A robot's elbow joins the upper arm to a forearm that rolls. Datum: the elbow axis, running left to right; left and right are measured from the roll axis. The upper arm passes 90 mm left. The elbow reducer (110 mm case, twelve M4 on 102 mm) seats at 55 mm left; its motor (60 mm frame, 50 mm pilot, four M5 on 70 mm) at 43 mm, from the right. The roll axis runs forward, 118 mm up. Its reducer, with a 60 mm spigot and sixteen M3 on 54 mm, seats 60 mm forward; the 108 mm forearm begins at 71 mm. The roll motor, 40 mm square and 105 mm long, lies parallel, 58.5 mm right, behind a belt. Two stop posts on the upper arm, in rubber bumpers of 25 mm diameter, stand 88 mm from the elbow axis, 61° and 109° below forward, for 80° down and 95° up. Peak torque is 178 N m, and a stop takes 20 kN. An M25 cable gland enters on the left. Splash; 1,500 a year.

Two drives, a belt and all the wiring of the hand have to fit in one stiff body. I make it a hollow A356 gravity die casting. Its room is open at the rear, but the bosses inside for gland, cable tie and earth screws would trap a steel core, so it takes a sand core.

The lower part is a ring of 124 mm round the elbow drive. Above it stands a box 162 mm wide and 116 mm high with 6 mm walls. The box is lopsided, 90 mm to the right and 72 mm to the left, because the roll motor lies on the right. A 26 mm radius blends the box into the neck that carries it.

The rear is open for belt, motor and plugs, with four M4 for a cover. A slot leads the elbow motor's wires down from the box.

For the stops, a bar over the ring has radial end faces at 27.5° and 146°, reaching out to 92 mm, past the posts' centres. They bear directly on the ring, not on the thin box.

CAD program (build123d, mm):

```python
"""Elbow housing. J3 is the elbow axis and J4 the roll axis; x runs forward, y left and z up."""

import math
from dataclasses import dataclass
from functools import cache
from build123d import *

ELBOW_OFFSET = 118                  # J3 up to the J4 line
DRAFT, POCKET_DRAFT = 1.1, 2        # of the castings
STOCK = 1.5                         # on machined faces
PRESS = 0.02
LEAD = 0.5                          # lead-in chamfers
SEAM = 1                            # gap between two links
MARK_D, MARK_DEPTH = 2.5, 0.8       # zero marks across the seams of all six joints, milled
PITCH = {3: 0.5, 4: 0.7, 5: 0.8, 6: 1, 8: 1.25, 12: 1, 25: 1.5}
CLEARANCE = {3: 3.4, 4: 4.5, 5: 5.5, 6: 6.6, 8: 9, 12: 13.5}
DRILL_POINT = 140


@dataclass(frozen=True)
class Servo:
    frame: float
    length: float
    flange: float
    pilot: float
    pilot_h: float
    circle: float
    screw: int
    screws: int
    shaft: float
    shaft_l: float
    key: float
    key_top: float                  # from the axis
    end_screw: int                  # the thread in the shaft's end


@dataclass(frozen=True)
class Reducer:
    case_d: float                   # flexspline flange and outer race
    case_t: float
    case_circle: float
    ring_d: float                   # circular spline and inner race
    length: float
    ring_circle: float
    ring_screws: int
    screw: int
    spline_d: float
    case_seal: tuple                # O-rings: bore, cord
    ring_seal: tuple

    @property
    def dowel(self):
        return 2 * self.screw + 2


@dataclass(frozen=True)
class Belt:
    pitch: float
    teeth: int
    width: float
    pulley_d: float                 # over the tips of a pulley
    face: float
    groove: float
    groove_depth: float
    tip: float                      # radius of a pulley's tooth tips
    back: float

    @property
    def centres(self):
        return (self.teeth - PULLEY_TEETH) * self.pitch / 2


SERVO_400 = Servo(60, 128, 7, 50, 3, 70, 5, 4, 14, 30, 5, 9, 5)
SIZE_25 = Reducer(110, 21, 102, 85, 37, 77, 16, 4, 63, (86, 2), (66, 1.5))
SIZE_17 = Reducer(80, 17, 74, 60, 31, 54, 16, 3, 42, (60, 1.5), (45, 1))
CASE_SCREWS = 12
DOWEL_ANGLE = 45                    # one pin, pressed into each link, clocks it on its circular spline
J3_SEAL = (30, 40, 5)
PULLEY_TEETH = 30
J4_BELT = Belt(3, 69, 8, 27.9, 10, 2, 1.2, 0.3, 1.2)                    # HTD 3M, ISO 13050; its groove of 1.9 is cut 2 wide
ELBOW_TIE = (49, 5)
TIE_W = 12
TIE_PITCH = 10
ARM_Y = 90                          # inner face of the upper arm
SPIGOT = 2
ELBOW_R, ELBOW_FACE = 62, 28
J3_LUG_R, J3_LUG_Y, J3_LUG_ANGLES = 92, 64, (27.5, 146)                  # the stop faces, beside the upper arm
ELBOW_FRONT, ELBOW_BACK, ELBOW_NEAR, ELBOW_FAR, ELBOW_H = 61.5, -72, -90, 72, 116
ELBOW_W, ELBOW_MID = ELBOW_FAR - ELBOW_NEAR, (ELBOW_FAR + ELBOW_NEAR) / 2
ELBOW_WALL, ELBOW_CORNER, ELBOW_BLEND = 6, 14, 26
ROOT_R, COLLAR_X = 54, 70
J3_COVER_Y = 38
J3_COVER_R = 53
SLOT_LIP_T, SLOT_LIP_Z = 3.5, 48.5                                      # the rounded lip under which the J3 leads pass
J3_CASE_Y, J3_MOTOR_Y = ARM_Y + SPIGOT - SIZE_25.length, 43
J4_WALL_X, J4_RING_X, J4_MOTOR_X = 52, 60, 20
WRIST_PLATE, WRIST_PLATE_SCREWS = (42, 74, 5), 62
ELBOW_TIE_X = -30
ELBOW_TIE_BOSS = (14, 40, 6)                                            # width, height, radius; a driver passes under it to the J4 unit's top screws
ELBOW_GLAND = (-44, ELBOW_FAR - 2.5, ELBOW_OFFSET)
ELBOW_EARTH, ELBOW_EARTH_PITCH = (-58, 24, ELBOW_OFFSET - 43), 16       # an earth screw for each of the two harnesses
SIDE_HOLES = ((19, 13), (19, -13), (-36, 8), (-36, -8))


def side(y, x=0, z=0, way=-1):
    return Plane((x, y, z), (1, 0, 0), (0, way, 0))


def across(x, y=0, z=0, way=1):
    return Plane((x, y, z), (0, way, 0), (way, 0, 0))


def polar(r, angle):
    return r * math.cos(math.radians(angle)), r * math.sin(math.radians(angle))


def circle_of(d, count, start=0):
    return [polar(d / 2, start + 360 * k / count) for k in range(count)]


def corners(w, h):
    return [(a * w / 2, b * h / 2) for a, b in ((1, 1), (-1, 1), (-1, -1), (1, -1))]


def lean(length, angle=DRAFT):
    return length * math.tan(math.radians(angle))


def case_points(r):
    return circle_of(r.case_circle, CASE_SCREWS, 180 / CASE_SCREWS)


def ring_points(r):
    return circle_of(r.ring_circle, r.ring_screws, 180 / r.ring_screws)


def dowel_point(r):
    return polar(r.ring_circle / 2, DOWEL_ANGLE)


def servo_points(s):
    return circle_of(s.circle, s.screws, 45)


def outline(plane, points, radius=0):
    """A polygon on a plane, with rounded corners."""
    area = sum(a[0] * b[1] - a[1] * b[0] for a, b in zip(points, [*points[1:], points[0]]))
    with BuildSketch(plane) as sketch:
        Polygon(*(points if area > 0 else points[::-1]), align=None)
        if radius:
            fillet(sketch.vertices(), radius)
    return sketch.sketch


def pad(plane, w, h, radius=0, at=((0, 0),)):
    with BuildSketch(plane) as sketch:
        with Locations(*at):
            RectangleRounded(w, h, radius) if radius else Rectangle(w, h)
    return sketch.sketch


def discs(plane, d, at=((0, 0),)):
    with BuildSketch(plane) as sketch:
        with Locations(*at):
            Circle(d / 2)
    return sketch.sketch


def turned(profile, plane=Plane.XY, mode=Mode.ADD, radius=0):
    """Revolves (radius, height) points about the plane's normal."""
    section = outline(Plane(plane.origin, plane.x_dir, -plane.y_dir), profile, radius)
    return revolve(section, Axis(plane.origin, plane.z_dir), mode=mode)


def rounded(sketch, amount, radius, taper=0, ends=(-1,)):
    """An extrusion with the edge of its far end (-1), its near end (0) or both rounded."""
    with BuildPart() as block:
        extrude(sketch, amount, taper=taper)
        way = Axis((0, 0, 0), sketch.faces()[0].normal_at())
        caps = block.faces().filter_by(way).group_by(way)
        fillet([edge for end in ends for edge in caps[end].edges()], radius)
    return block.part


@dataclass
class Holes:
    """Drilled, tapped or reamed from a face; the plane's normal points out of it."""
    plane: Plane
    points: list
    d: float
    depth: float
    tapped: bool = False
    blind: bool = False
    counterbore: tuple = None
    reamed: bool = False

    @property
    def drill_d(self):
        return round(self.d - PITCH[self.d] + 0.01, 1) if self.tapped else round(self.d - 0.2, 1) if self.reamed else self.d

    @property
    def drill_depth(self):
        return self.depth + self.blind * (2.5 * PITCH[self.d] if self.tapped else 1 if self.reamed else 0)

    def places(self, lift=0):
        return [self.plane.location * Pos(u, v, lift) for u, v in self.points]

    def cutters(self):
        r, core = self.d / 2, self.drill_d / 2
        mouth = [(r, 1)]
        if self.counterbore:
            wide, deep = self.counterbore
            mouth = [(wide / 2, 1), (wide / 2, -deep), (r, -deep)]
        run_out = [(core, -self.depth), (core, -self.drill_depth)] if self.drill_depth > self.depth else []
        tip = self.drill_depth + self.blind * lean(core, 90 - DRILL_POINT / 2)
        with BuildPart() as cutter:
            turned([(0, 1), *mouth, (r, -self.depth), *run_out, (0, -tip)])
        return [cutter.part.moved(place) for place in self.places()]


@dataclass
class Bore:
    """A round seat, sunk from its mouth at the plane."""
    plane: Plane
    d: float
    depth: float
    lead: float = 0

    def cutters(self):
        r = self.d / 2
        mouth = [(r + self.lead, 0), (r, -self.lead)] if self.lead else [(r, 0)]
        with BuildPart() as cutter:
            turned([(0, 0), *mouth, (r, -self.depth), (0, -self.depth)], self.plane)
        return [cutter.part]


@dataclass
class Land:
    """A flat, milled down to the plane."""
    plane: Plane
    w: float
    h: float
    stock: float = 3
    radius: float = 0

    def cutters(self):
        with BuildPart() as cutter:
            extrude(pad(self.plane, self.w, self.h, self.radius), self.stock)
        return [cutter.part]


@dataclass
class Groove:
    """A zero mark, milled into a face from the plane's origin along its x."""
    plane: Plane
    length: float

    def cutters(self):
        with BuildPart() as cutter:
            with BuildSketch(self.plane), Locations((self.length / 2, 0)):
                SlotCenterToCenter(self.length, MARK_D)
            extrude(amount=MARK_DEPTH, both=True)
        return [cutter.part]


def machine(features):
    for feature in features.values():
        add(feature.cutters(), mode=Mode.SUBTRACT)


def bolt_holes(plane, points, screw, depth, counterbore=None):
    return Holes(plane, points, CLEARANCE[screw], depth, counterbore=counterbore)


def dowel_hole(plane, r, through=None):
    """In the face that meets a circular spline. The pin is pressed in while the casting is bare, so that no press force passes a bearing."""
    u, v = dowel_point(r)
    return Holes(plane, [(-u, v) if plane.z_dir.X else (u, -v)], r.screw - PRESS, through or r.dowel / 2, blind=not through, reamed=True)


def tapped(plane, points, screw, depth, blind=True):
    return Holes(plane, points, screw, depth, tapped=True, blind=blind)


def earth_threads(plane, points=((0, 0),)):
    """In a face that is masked from paint."""
    return tapped(plane, points, 4, 6.5)


def tie_points(reach):
    return [(reach - TIE_W / 2 - k * TIE_PITCH, 0) for k in range(2)]


REAR_POINTS = corners(ELBOW_W - 20, ELBOW_H - 20)
J3_COVER_WAYS = (0, 30, 150, 180, 270)      # the upper two, under the box, press the gasket over the cable slot
J3_COVER_POINTS = [polar(J3_COVER_R - 5, a) for a in J3_COVER_WAYS]
WRIST_PLATE_POINTS = [(0, WRIST_PLATE_SCREWS / 2), (0, -WRIST_PLATE_SCREWS / 2)]
J4_PLATE_X = J4_MOTOR_X + WRIST_PLATE[2]


def roll(x, way=1, y=0):
    return across(x, y, ELBOW_OFFSET, way)


def port(at, lift=0):
    return side(at[1] + lift, at[0], at[2], 1)


ELBOW_CUTS = {      # the seats
    "ring face": Land(side(ARM_Y - SEAM, way=1), 2 * J3_LUG_R, 2 * ELBOW_R + 10),
    "well": Bore(side(ARM_Y - SEAM, way=1), SIZE_25.case_d + 2, ARM_Y - SEAM - J3_CASE_Y - 6, LEAD),
    "J3 reducer seat": Bore(side(J3_CASE_Y + 6, way=1), SIZE_25.case_d, 6, LEAD),
    "seal seat": Bore(side(J3_CASE_Y, way=1), *J3_SEAL[1:], LEAD),
    "adapter hole": Bore(side(J3_CASE_Y - J3_SEAL[2], way=1), J3_SEAL[1] - 5, 9),
    "J3 reducer threads": tapped(side(J3_CASE_Y, way=1), case_points(SIZE_25), 4, 11),
    "gland face": Bore(port(ELBOW_GLAND, 3), 37, 3),
    "gland thread": tapped(port(ELBOW_GLAND), [(0, 0)], 25, 10, blind=False),
    "J3 zero mark": Groove(side(ARM_Y - SEAM, -ELBOW_R - 2, way=1), 10),
    "motor face": Bore(side(J3_MOTOR_Y - 2), 83, 2),
    "motor pilot": Bore(side(J3_MOTOR_Y), SERVO_400.pilot, SERVO_400.pilot_h + 0.5, LEAD),
    "motor threads": tapped(side(J3_MOTOR_Y), servo_points(SERVO_400), 5, 8.2),
    "cover threads": tapped(side(J3_COVER_Y), J3_COVER_POINTS, 3, 8),
    "valve threads": tapped(side(ELBOW_NEAR, 0, ELBOW_OFFSET), SIDE_HOLES, 5, ELBOW_WALL + 1, blind=False),
    "collar face": Land(roll(COLLAR_X), 2 * ROOT_R + 4, 2 * ROOT_R + 4),
    "collar recess": Bore(roll(COLLAR_X), 94, COLLAR_X - J4_RING_X - 3),
    "J4 spigot seat": Bore(roll(J4_RING_X + 3), SIZE_17.ring_d, 3, LEAD),
    "pulley hole": Bore(roll(J4_RING_X), 40, 11),
    "J4 screw holes": bolt_holes(roll(J4_RING_X), ring_points(SIZE_17), 3, 10),
    "dowel hole": dowel_hole(roll(J4_RING_X), SIZE_17),
    "J4 zero mark": Bore(roll(COLLAR_X, 1, -ROOT_R), MARK_D, 6),
    "rear face": Land(roll(ELBOW_BACK, -1, ELBOW_MID), ELBOW_W + 4, ELBOW_H + 4),
    "screw seat": Bore(roll(J4_WALL_X - 2, -1), 66, 2),
    "motor plate seat": Land(roll(J4_PLATE_X, -1, 2 - J4_BELT.centres), WRIST_PLATE[0] + 8, WRIST_PLATE[1] + 8, radius=9.5),
    "motor plate threads": tapped(roll(J4_PLATE_X, -1, -J4_BELT.centres), WRIST_PLATE_POINTS, 4, 9),
    "bracket seat": Land(across(ELBOW_TIE_X, 0, ELBOW_OFFSET + ELBOW_TIE[0] - 15, -1), 28, 32, radius=5.5),
    "bracket threads": tapped(roll(ELBOW_TIE_X, -1), [p[::-1] for p in tie_points(ELBOW_TIE[0])], 4, 11, blind=False),
    "earth seat": Land(across(*ELBOW_EARTH, -1), ELBOW_EARTH_PITCH + 26, 13, radius=5.5),
    "earth threads": earth_threads(across(*ELBOW_EARTH, -1), circle_of(ELBOW_EARTH_PITCH, 2, 180)),
    "rear threads": tapped(roll(ELBOW_BACK, -1, ELBOW_MID), REAR_POINTS, 4, 9),
}


def j3_cover_rim(plane, play):
    """Round below."""
    r = J3_COVER_R + play
    with BuildSketch(plane) as rim:
        Circle(r)
        Rectangle(2 * r, r + 0.2, align=(Align.CENTER, Align.MIN))
        fillet([v for v in rim.vertices() if v.Y > r - 0.1 and abs(v.X) > 1], 42 + play)
    return rim.sketch


@cache
def elbow_skin():
    low, high = ELBOW_OFFSET - ELBOW_H / 2, ELBOW_OFFSET + ELBOW_H / 2
    ring_w = ARM_Y + STOCK - ELBOW_FACE
    with BuildPart() as skin:
        extrude(discs(side(0, way=1), 2 * ELBOW_R), 2 * ARM_Y)
        extrude(pad(across(0, ELBOW_FACE + ring_w / 2), ring_w, 3 * ELBOW_R), 2 * ELBOW_R, both=True, taper=DRAFT, mode=Mode.INTERSECT)
        with BuildPart():       # a bar over the ring, whose radial ends meet the upper arm's two posts
            front, rear = J3_LUG_ANGLES
            bar = [polar(ELBOW_R - 4, front), polar(J3_LUG_R, front), polar(J3_LUG_R, front + 9), (0, ELBOW_R + 3), polar(J3_LUG_R, rear - 8), polar(J3_LUG_R, rear), polar(ELBOW_R - 4, rear)]
            wide = ARM_Y + STOCK - J3_LUG_Y
            extrude(outline(side(2 * ARM_Y), bar, 1.5), 2 * ARM_Y)
            extrude(pad(across(0, J3_LUG_Y + wide / 2), wide, 3 * ELBOW_R), 2 * ELBOW_R, both=True, taper=DRAFT, mode=Mode.INTERSECT)
        with BuildSketch(across(0)) as section:         # the box and the neck under it
            Polygon((ELBOW_FACE, 0), (ELBOW_FAR, 0), (ELBOW_FAR, high), (ELBOW_NEAR, high), (ELBOW_NEAR, low), (ELBOW_FACE, low), align=None)
            fillet([v for v in section.vertices() if v.Y > 1 and v.X != ELBOW_FACE], ELBOW_CORNER)
            fillet([v for v in section.vertices() if v.Y > 1 and v.X == ELBOW_FACE], ELBOW_BLEND)
        with BuildPart() as box:
            extrude(section.sketch, ELBOW_FRONT, both=True, taper=DRAFT)
            fillet([e for e in box.faces().sort_by(Axis.X)[-1].edges() if e.center().Z > 5], 4)
        extrude(pad(roll(0, -1, ELBOW_MID), ELBOW_W, ELBOW_H, ELBOW_CORNER), STOCK - ELBOW_BACK, taper=DRAFT)
        extrude(discs(roll(ELBOW_FRONT - 2), 2 * ROOT_R + 0.6), COLLAR_X + STOCK - ELBOW_FRONT + 2, taper=POCKET_DRAFT)
    return skin.part


@cache
def elbow_core():
    """The room in the box, the two wells of J3 and the cable slot between them, with their prints."""
    w, h = ELBOW_W - 2 * ELBOW_WALL, ELBOW_H - 2 * ELBOW_WALL
    well, seal, front = SIZE_25.case_d / 2 - STOCK, J3_SEAL[1] / 2 - 4.5, J4_WALL_X - STOCK
    with BuildPart() as core:
        with BuildSketch(roll(0, 1, ELBOW_MID)) as section:
            Rectangle(w, h)
            with Locations(*corners(w, h)):
                Rectangle(20, 20, mode=Mode.SUBTRACT)
            fillet(section.vertices(), 4)
        add(rounded(section.sketch, front, 1.6, DRAFT))
        extrude(-section.sketch.face(), 25 - ELBOW_BACK, taper=DRAFT)
        bosses = [(-12, v) for _, v in WRIST_PLATE_POINTS]
        extrude(pad(roll(J4_PLATE_X - STOCK, 1, -J4_BELT.centres), 36, 10, 4.5, bosses), front, mode=Mode.SUBTRACT)
        extrude(pad(roll(ELBOW_TIE_X - STOCK), *ELBOW_TIE_BOSS, [(0, ELBOW_TIE[0])]), 11, mode=Mode.SUBTRACT)
        extrude(discs(port(ELBOW_GLAND, -9), 42), 9, mode=Mode.SUBTRACT)
        extrude(pad(across(*ELBOW_EARTH).offset(-STOCK), ELBOW_EARTH_PITCH + 14, 24, 5, [(0, -6)]), 13, mode=Mode.SUBTRACT)
        turned([(0, front - 5), (17, front - 5), (17, J4_RING_X + 3 + STOCK), (45, J4_RING_X + 3 + STOCK), (45, COLLAR_X + 20), (0, COLLAR_X + 20)], roll(0))
        turned([(0, J3_COVER_Y), (42, J3_COVER_Y), (42, J3_MOTOR_Y - STOCK), (seal, J3_MOTOR_Y - STOCK),
                (seal, J3_CASE_Y + STOCK), (well, J3_CASE_Y + STOCK), (well, ARM_Y + 25), (0, ARM_Y + 25)], side(0, way=1))
        add(rounded(j3_cover_rim(side(J3_COVER_Y), 1.7), 42, 1.6, ends=(0,)))
        slot = [(-3, 35), (9, 35), (13, 44), (13, 72), (SLOT_LIP_T, 72), (SLOT_LIP_T, SLOT_LIP_Z), (-3, SLOT_LIP_Z)]      # it passes behind the gasket of the motor's cover
        extrude(outline(across(0, J3_COVER_Y), slot, 2), 8.5, both=True)
    return core.part


with BuildPart() as elbow:
    add(elbow_skin())
    add(elbow_core(), mode=Mode.SUBTRACT)
    machine(ELBOW_CUTS)

result = elbow.part
```
